The right haunch is the top link of a hind leg on a hand-posed toy horse that stands on four legs or, with its hind legs straight, on two; 150,000 are made a year. It turns with friction on two pins fixed in its neighbours: at the hip, our datum on the link's inner face, an 8 mm pin whose 14.5 mm cap seats 12 mm outward, with a torso ring 19 mm across and 1.7 mm wide bearing on that face; and 59.5 mm below, a 4.6 mm pin whose 11.2 mm cap seats at 11.4 mm, over the lower leg's 13.5 mm eye, which reaches 6.2 mm outward. That lower leg has stop faces at -18 and 235 degrees when straight (from rearward toward up) and needs 13 degrees back and 63 forward, and a child may pull its sole, 118.8 mm below the hip, sideways with 67 N.

Prying at the hip is the hard case: 67 x 118.8 / 9.5 = 838 N at the torso ring, and 67 N more in the pin. That load goes straight through a ring wall 19 mm across and an 11.8 mm hub, both tied by three ribs to a dome 50 mm wide. The dome itself is only a shell of about 2.6 mm, open toward the body, which keeps it light and lets one core form hub, ribs and the imitation gears.

Toward the hock the link narrows, then ends in an eye 5.2 mm thick with a 0.7 mm radius at its root. Stop faces at -5 and 172 degrees let the lower leg pass straight by 13 degrees, so the stop never keeps the toy from standing upright.

Three crush ribs in each hole centre the pins, which otherwise have 0.15 mm of room. I choose ABS, injection moulded and gated at the top of the dome.

CAD program (CadQuery, mm):

```python
"""Haunch right."""

import math
import cadquery as cq

WALL = 2.5
DRAFT = 1
PLAY = 0.2  # between faces that pass each other
FIT = 0.15  # by which a hole is larger than its pin
LEAD = 0.3  # lead-in chamfers
LINE_W = 0.9
HAUNCH_L = 59.5


def polar(radius, angle, about=(0, 0)):
    return about[0] + radius * math.cos(math.radians(angle)), about[1] + radius * math.sin(math.radians(angle))


LARGE_STEM, SMALL_STEM = (8, 11, 1.8), (4.6, 5.9, 1.7)  # (stem under the cap, staked head, its height)
GRIP = 0.16  # by which a pin is larger than the circle of its ribs
CRUSH_RIB_R, CRUSH_RIB_L = 0.4, 1.5
BRAKE_W = 1.7
LAP = 6
EYE_TOP = 11.4
EYE_D = 13.5
EYE_GAP = 0.45
EYE_RIM_H = 0.8
EYE_ROOT_R = 0.7
SMALL_CAP_D = 11.2
HAUNCH_END = (-5, 172)
LARGE_CAP_D = 14.5
RECESS_D, RECESS_FLOOR, RECESS_STEP = 21, 12, 0.8
MARK_W, MARK_H, MARK_ARC, TWIN_MARK_W, TWIN_MARK_PITCH = 2.8, 0.8, 44, 1.6, 2.7
HUB_D, BRAKE_D = 11.8, 19  # a leg's hub, and the ring wall round it that bears on the torso
RIB_T = 1.4
HAUNCH_PARTING = 2.3
HAUNCH_ROWS = [
    (0, 25),
    (-12.5, 21.7, 12.5, 21.7, 7.7, 2.2, 0), (-21.7, 12.5, 21.7, 12.5, 12.5, 2.4, 0), (-25, 0, 25.3, 0, 14.3, 2.5, 0), (-24.2, -11, 23.2, -11, 13.9, 2.5, 0),
    (-20.8, -21, 16.1, -21, 12.2, 2.5, 0), (-16.3, -31, 8, -31, 10.2, 2.6, 0), (-12, -41, 6.6, -41, 9, 2.7, 0), (-9, -49, 7.8, -49, 9.1, 2.9, 0),
    (-9.8, -55.5, 9.8, -55.5, 9.5, 3.2, 0), (-10.7, -62, 12.3, -62, 9.2, 3.2, 0)]
HAUNCH_ROOM = [
    (0, 22.4),
    (-11.2, 19.4, 11.2, 19.4, 7.8, 2.2, 0), (-19.4, 11.2, 19.4, 11.2, 12.7, 2.4, 0), (-22.4, 0, 22.7, 0, 14.5, 2.5, 0), (-21.7, -10.3, 20.8, -10, 14.2, 2.5, 0),
    (-18.4, -20, 13.8, -19.6, 12.5, 2.6, 0), (-13.8, -30, 5.6, -30, 10.5, 2.8, 0), (-9.4, -40.5, 4, -41, 9, 3, 0), (-6.3, -47.5, 4.9, -48, 8.2, 3.2, 0),
    (0, -50.7)]
GUARD_DEEP = 0.45


def accumulate(lengths):
    """The running totals of some lengths."""
    total = 0
    for length in lengths:
        total += length
        yield total


def spline(knots, values, level=(False, False)):
    """A cubic spline as a function; each end is straight, or level."""
    gaps = [b - a for a, b in zip(knots, knots[1:])]
    rates = [(b - a) / g for a, b, g in zip(values, values[1:], gaps)]
    rows = [(0, 2, 1, 6 * rates[0] / gaps[0]) if level[0] else (0, 1, 0, 0)]
    rows += [(g, 2 * (g + h), h, 6 * (q - p)) for g, h, p, q in zip(gaps, gaps[1:], rates, rates[1:])]
    rows += [(1, 2, 0, -6 * rates[-1] / gaps[-1]) if level[1] else (0, 1, 0, 0)]
    swept = [(0, 0)]
    for before, own, after, load in rows:
        pivot = own - before * swept[-1][0]
        swept.append((after / pivot, (load - before * swept[-1][1]) / pivot))
    bends = [0]
    for after, load in swept[:0:-1]:
        bends = [load - after * bends[0], *bends]

    def value(t):
        i = min(max(sum(knot <= t for knot in knots) - 1, 0), len(gaps) - 1)
        u = (t - knots[i]) / gaps[i]
        v = 1 - u
        return v * values[i] + u * values[i + 1] + ((v**3 - v) * bends[i] + (u**3 - u) * bends[i + 1]) * gaps[i] ** 2 / 6

    return value


def flowing(points, steps=12):
    """Points at even steps on a smooth line through the given ones."""
    knots = [0, *accumulate(math.dist(a, b) for a, b in zip(points, points[1:]))]
    x, y = (spline(knots, values) for values in zip(*points))
    return [(x(t), y(t)) for t in (knots[-1] * k / steps for k in range(steps + 1))]


def nearest(line, x, y):
    """How far a point is from a line of points, and how far along it (0 to 1)."""
    best = (math.inf, 0)
    for k, ((ax, ay), (bx, by)) in enumerate(zip(line, line[1:])):
        dx, dy = bx - ax, by - ay
        u = min(max(((x - ax) * dx + (y - ay) * dy) / (dx * dx + dy * dy), 0), 1)
        best = min(best, (math.hypot(x - ax - u * dx, y - ay - u * dy), (k + u) / (len(line) - 1)))
    return best


def within(line, margin, lift):
    xs, ys = zip(*line)
    x0, x1, y0, y1 = min(xs) - margin, max(xs) + margin, min(ys) - margin, max(ys) + margin
    return lambda x, y: lift(x, y) if x0 < x < x1 and y0 < y < y1 else 0


def ridge(width, height, *path, ends=(0.25, 0.25)):
    """Relief: a round ridge along a path, or a furrow if its height is negative. It runs out over these shares of its length."""
    line = flowing(path)

    def lift(x, y):
        off, along = nearest(line, x, y)
        run = min(1, (along + 0.02) / (ends[0] + 0.02), (1.02 - along) / (ends[1] + 0.02))
        return height * run * (2 - run) * max(0, 1 - (2 * off / width) ** 2) ** 2

    return within(line, width / 2, lift)


def mound(width, height, at):
    """Relief: a round swelling, or a dimple."""
    return within([at], width / 2, lambda x, y: height * max(0, 1 - (2 * math.dist(at, (x, y)) / width) ** 2) ** 2)


def sections(rows, step, count, relief=(), under=None, inset=0):
    """The points of a skin, section by section. See skin()."""
    tips = [len(rows[0]) == 2, len(rows[-1]) == 2]
    rows = [(*r, *r, 0, *rows[1 if r is rows[0] else -2][5:]) if len(r) == 2 else r for r in rows]
    knots = [0, *accumulate(math.hypot((math.dist(p[:2], q[:2]) + math.dist(p[2:4], q[2:4])) / 2, (q[4] - p[4]) / 2) for p, q in zip(rows, rows[1:]))]
    columns = zip(*(((ax + bx) / 2, (ay + by) / 2, n, lean, (bx - ax) / 2, (by - ay) / 2, high) for ax, ay, bx, by, high, n, lean in rows))
    curves = [spline(knots, column, tips if k < 4 else (False, False)) for k, column in enumerate(columns)]
    first, last, total = 0.4 * tips[0], knots[-1] - 0.4 * tips[1], round(knots[-1] / step)
    past = 3 if under is None else count // 2
    turns = [math.pi * (k + 0.5) / count for k in range(-past, count + past)]

    def point(row, turn):
        x, y, n, lean, dx, dy, high = row
        s = -math.cos(turn)
        return x + dx * s, y + dy * s, math.copysign(high * math.sqrt(1 - abs(s) ** n) * (1 + lean * s), math.sin(turn))

    out = []
    for i in range(total + 1):
        t = first + (last - first) * i / total
        row, ahead = ([c(u) for c in curves] for u in (t, t + 0.01))
        ring = []
        for turn in turns:
            p = point(row, turn)
            (ux, uy, uz), (vx, vy, vz) = ([b - a for a, b in zip(*pair)] for pair in ((p, point(ahead, turn)), (point(row, turn - 0.01), point(row, turn + 0.01))))
            normal = (uy * vz - uz * vy, uz * vx - ux * vz, ux * vy - uy * vx)
            lift = (sum(form(*p[:2]) for form in (under if p[2] < 0 and under is not None else relief)) - inset) / math.hypot(*normal)
            ring.append(tuple(a + lift * b for a, b in zip(p, normal)))
        out.append(ring)
    return out


def skin(rows, step=2.5, count=24, relief=(), under=None, inset=0, at=0):
    """A smooth solid, lofted through rows (ax, ay, bx, by, high, n, lean): each is a rib from a to b across the side outline, b to the left of the run.
    high: how far it stands out of its plane z = at; n: 2 an ellipse, 6 nearly square; lean: fuller toward b. A row of two numbers is a round tip.
    relief lifts the upper side; under (a relief, or empty) gives it a lower side too; inset sinks all of it. step and count say how fine it is."""
    rings = [[cq.Vector(x, y, z + at) for x, y, z in ring] for ring in sections(rows, step, count, relief, under, inset)]
    surface = cq.Face.makeSplineApprox(rings, tol=0, minDeg=3)
    start, rail, end, other_rail = (edge.trim(0, 1) for edge in surface.Edges())  # each along its curve
    closing = [(rail, other_rail), *((edge, cq.Edge.makeLine(edge.startPoint(), edge.endPoint())) for edge in (start, end))]
    shell = cq.Shell.makeShell([surface, *(cq.Face.makeRuledSurface(*edges) for edges in closing)])
    body = cq.Workplane(obj=cq.Solid.makeSolid(shell))
    return body.cut(cq.Workplane(origin=(0, 0, at - 50)).box(200, 200, 100)) if under is None else body


def turned(profile, at=(0, 0)):
    """Revolves a profile of (radius, z) about a place."""
    points = [(0, profile[0][1]), *profile, (0, profile[-1][1])]
    return cq.Workplane("XZ", origin=(*at, 0)).polyline(points).close().revolve(360, (0, 0, 0), (0, 1, 0))


def funnel(at, d, start, end, flare=DRAFT):
    """A round feature of diameter d at its start, which widens toward its end."""
    return turned([(d / 2, start), (d / 2 + abs(end - start) * math.tan(math.radians(flare)), end)], at)


def stem_r(stem, depth):
    """A pin's radius that far under its cap."""
    return stem[0] / 2 - depth * math.tan(math.radians(DRAFT / 2))


def pin_hole(at, stem, cap, mouth, end):
    """A hole that narrows as the pin does whose cap lies at that height. It has a lead-in, and ends in three crush ribs."""
    wide, narrow = (stem_r(stem, cap - z) + FIT / 2 for z in (mouth - LEAD, end))
    hole = turned([(narrow, end), (wide, mouth - LEAD), (wide + LEAD + PLAY, mouth + PLAY)], at)
    for way in (90, 210, 330):
        hole = hole.cut(turned([(CRUSH_RIB_R, end), (CRUSH_RIB_R, end + CRUSH_RIB_L), (CRUSH_RIB_R / 4, end + CRUSH_RIB_L + 1)],
                               polar(stem_r(stem, cap - end) - GRIP / 2 + CRUSH_RIB_R, way, at)))
    return hole


def shoulders(at, start, end, parting):
    """Cuts a link back between two directions from a pivot; the faces have draft both ways from the parting."""
    def fan(z):
        apex = polar(-abs(z - parting) * math.tan(math.radians(DRAFT)) / math.sin(math.radians(end - start) / 2), (start + end) / 2, at)
        points = [apex, *(polar(18, start + (end - start) * k / 4, apex) for k in range(5))]
        return cq.Wire.makePolygon([cq.Vector(*p, z) for p in points], close=True)

    return cq.Workplane(obj=cq.Solid.makeLoft([fan(parting + rising) for rising in (-15, 0, 15)], True))


def recess_marks():
    """On the floor round a large cap: a block on a short arc above and below it, two narrow ones before and behind."""
    inner, reach = LARGE_CAP_D / 2 + LEAD, (RECESS_D - LARGE_CAP_D) / 2
    floor, height = cq.Workplane(origin=(0, 0, RECESS_FLOOR - 0.5)), MARK_H + 0.5
    marks = floor.rarray(2 * inner + reach - 1, TWIN_MARK_PITCH, 2, 2).rect(reach + 1, TWIN_MARK_W).extrude(height)
    for way in (90, 270):
        first, last = way - MARK_ARC / 2, way + MARK_ARC / 2
        arc = (
            floor.moveTo(*polar(inner - 1, first))
            .lineTo(*polar(inner + LINE_W, first))
            .threePointArc(polar(inner + LINE_W, way), polar(inner + LINE_W, last))
            .lineTo(*polar(inner - 1, last))
            .close()
            .extrude(height)
        )
        block = floor.center(*polar(inner + reach / 2 - 0.5, way)).rect(MARK_W, reach + 1).extrude(height)
        marks = marks.union(arc).union(block)
    return marks.cut(floor.circle(inner).extrude(height))


knee = (0, -HAUNCH_L)
tendon = [ridge(5, -0.7, (0, -32), (2, -42), (4.5, -53)), ridge(9, -0.45, (-17, -22), (-6, -26), (8, -23))]
gears = [(8, 1.7, (-5, -24)), (5, 1.5, (2, -22)), (7, 1.7, (-3.5, -33)), (5, 1.5, (-2.5, -39)), (5, 1.5, (-1, -44))]  # imitation machinery

outside = skin(HAUNCH_ROWS, 1.5, 28, tendon, under=(), at=HAUNCH_PARTING)
sunk = skin(HAUNCH_ROWS, 1.5, 28, tendon, under=(), inset=GUARD_DEEP, at=HAUNCH_PARTING)

# The eye that turns on a small pin; the cap lies sunk in its rim
outside = (
    outside.cut(shoulders(knee, HAUNCH_END[1], HAUNCH_END[0] + 360, HAUNCH_PARTING))
    .union(funnel(knee, EYE_D, LAP - 1, EYE_TOP + EYE_RIM_H, -DRAFT))
    .cut(funnel(knee, SMALL_CAP_D + 2 * FIT, EYE_TOP, EYE_TOP + 4))
    .cut(pin_hole(knee, SMALL_STEM, EYE_TOP, EYE_TOP, LAP + PLAY))
)

# The recess for the cap, with a step round it and marks on its floor
step = cq.Workplane(origin=(0, 0, HAUNCH_PARTING + 1)).circle(RECESS_D / 2 + RECESS_STEP).extrude(40).cut(sunk)
outside = (
    outside.cut(step)
    .cut(funnel((0, 0), RECESS_D, RECESS_FLOOR, RECESS_FLOOR + 6))
    .union(recess_marks())
    .cut(pin_hole((0, 0), LARGE_STEM, RECESS_FLOOR, RECESS_FLOOR, HAUNCH_PARTING))
)

inside = skin(HAUNCH_ROOM, 1, 32, [mound(d, -high, at) for d, high, at in gears], at=-0.5)
inside = inside.cut(funnel((0, 0), RECESS_D + 2 * WALL, RECESS_FLOOR - WALL, 20))

# The ring wall that bears on the torso, the hub inside it, and ribs that tie both to the rim
inside = (
    inside.cut(funnel((0, 0), BRAKE_D, -1, 20))
    .union(funnel((0, 0), BRAKE_D - 2 * BRAKE_W, -1, RECESS_FLOOR - WALL, -DRAFT))
    .cut(funnel((0, 0), HUB_D, -1, 20))
)
for way in (90, 210, 330):
    plane = cq.Plane(origin=(*polar(16, way), 16), xDir=(*polar(1, way), 0), normal=(0, 0, -1))
    inside = inside.cut(cq.Workplane(plane).rect(26, RIB_T + 0.3).extrude(16 - 1.5, taper=DRAFT / 2))
inside = inside.union(cq.Workplane(origin=(0, -25, -10)).box(70, 120, 20))
inside = inside.union(funnel((0, 0), 2 * stem_r(LARGE_STEM, RECESS_FLOOR - HAUNCH_PARTING) + FIT, HAUNCH_PARTING, 0, DRAFT / 2))

# The room for the other link's eye, rounded where this link's eye leaves it
pocket = funnel(knee, EYE_D + 2 * EYE_GAP, LAP + PLAY, -8).faces(">Z").edges().fillet(EYE_ROOT_R)
inside = inside.union(pocket)

result = outside.cut(inside).mirror("XY")
```
